At each upper corner of a cargo drone's tube frame, three 28 mm tubes meet at right angles, and this part joins them. Take the point where their axes cross as datum. Each tube ends 16 mm from it on a plug with a flat shoulder 25.7 mm across, a pilot 11.9 mm in diameter and 2 mm long, and a central steel M6 screw that reaches 11 mm past the shoulder. The screws are tightened to 8 N m.

In a hard roll a strut pulls 600 N on one horizontal tube, 28 mm from the joint face. On the outboard top side a body panel curves over the part with an inside radius of 16 mm, centred 9 mm outboard and 1 mm above the datum. The drone flies in salt spray. We need 20 a year.

The joint must stay shut under at most 600 N x 28 mm = 17 N m. At 8 N m an M6 screw pulls about 6.7 kN, which holds a shoulder of this size closed to about 26 N m, so plain flat faces are enough.

I mill a 32 mm cube from 6061-T6 bar. Each of the three joint faces gets a 12 mm counterbore, 2.5 mm deep, which centres the pilot without bottoming on it. The M6 thread runs to 12.5 mm and gives the screw 8.5 mm of hold. It stops 3.5 mm short of the centre, so no thread cuts into its neighbours; only the 5 mm tapping holes meet there.

The upright edges and the top edges have 3 mm chamfers. A sharp top corner would hit the panel's curve. The chamfers still leave 13 mm of flat from each axis, just enough for the shoulder. Drilling and tapping in a jig keeps the three axes square. The part stays bare, as 6061 by itself stands salt spray fairly well. Against the steel screws it does not: salt water that creeps into a joint would eat the aluminium thread. So each joint gets a bead of sealant all round its edge once its screw is tight.

The model, in build123d:

```python
"""Top node."""

from build123d import *

NODE, NODE_EDGE, NODE_THREAD, NODE_SCREW_THREAD = 32, 3, 12.5, 11
STUB_D = 12
STUB_SEAT = 2.5
UP = (0, 0, 1)
DOWN = (0, 0, -1)
FORE = (1, 0, 0)
LEFT = (0, 1, 0)
ON_BASE = (Align.CENTER, Align.CENTER, Align.MIN)
CUT = Mode.SUBTRACT


def at(point, way=UP):
    """A place whose z axis points along way."""
    return Plane(point, z_dir=way).location


def rod(point, way, d, length, mode=Mode.ADD):
    """A round boss from point along way."""
    with Locations(at(point, way)):
        Cylinder(d / 2, length, align=ON_BASE, mode=mode)


def hole(point, way, d, depth):
    rod(point, way, d, depth, CUT)


lower = False

with BuildPart() as node:
    Box(NODE, NODE, NODE)
    chamfer(node.edges().filter_by(Axis.Z), NODE_EDGE)
    if not lower:
        chamfer(node.edges().group_by(Axis.Z)[-1], NODE_EDGE)
    for way in (FORE, LEFT, UP):
        hole(Vector(way) * -NODE / 2, way, STUB_D, STUB_SEAT)
        hole(Vector(way) * -NODE / 2, way, 6, NODE_THREAD)
        hole(Vector(way) * -NODE / 2, way, 5, NODE / 2)
    if lower:
        hole((0, 0, NODE / 2), DOWN, 8, NODE_SCREW_THREAD)
        hole((0, 0, NODE / 2), DOWN, 6.8, NODE / 2)

result = node.part
```
